Needed: 150 a year of a lid that closes the back of a small camera case under a spraying drone and keeps the camera from sliding out. The case's rear face is 42 mm square with 3 mm corner radii, and its centre is the datum. Two holes for 2.9 x 9.5 mm tapping screws lie 17.5 mm left and right of the centre and 2 mm below it; they are 10 mm deep. The camera's back is 27.4 mm square, lies flush with the case's rear face and is also centred 2 mm low. The camera weighs 15 g. The lid meets spray mist and vibration, and comes off only for repair.

The lid only has to bridge the camera's pocket and hold 15 g, so 2 mm of PA12 is ample. I print it from nylon powder, which needs no tool for 150 pieces and can share a build with other small parts.

Its outline follows the case, 42 mm square with 3 mm corners, so no edge stands out to catch. The flat inner face lies directly against the camera's back and holds it in its pocket.

Two 3.4 mm holes clear the 2.9 mm screws. With 2 mm taken up by the lid, 7.5 mm of each screw bites in the case and does not reach the bottom of the hole. The holes sit 2 mm below the centre, so a lid put on upside down shows at once by its overhang.

CAD program (FreeCAD, mm):

```python
"""Camera lid. z points up and the centre of the case's rear face lies at (0, 0, -25); the lid's inner face is on y = 0, its outer face on y = 2."""

import FreeCAD as App
import Part
from FreeCAD import Vector

CLEAR = {2.5: 2.9, 3: 3.4, 4: 4.5, 5: 5.5, 6: 6.6}
CAMERA_W = 42
CAMERA_DROP = 46
LENS_DROP = 27
LID_T = 2


def holes(points, d):
    return [Part.makeCylinder(d / 2, LID_T + 2, Vector(x, -1, z), Vector(0, 1, 0)) for x, z in points]


LID_SCREWS = [(x, -LENS_DROP) for x in (-17.5, 17.5)]

lid = Part.makeBox(CAMERA_W, LID_T, CAMERA_W, Vector(-CAMERA_W / 2, 0, -CAMERA_DROP))
corners = [e for e in lid.Edges if abs(e.CenterOfMass.y - LID_T / 2) < 0.01]
lid = lid.makeFillet(3, corners)
lid = lid.cut(holes(LID_SCREWS, CLEAR[3]))

result = lid
Part.show(result)
```
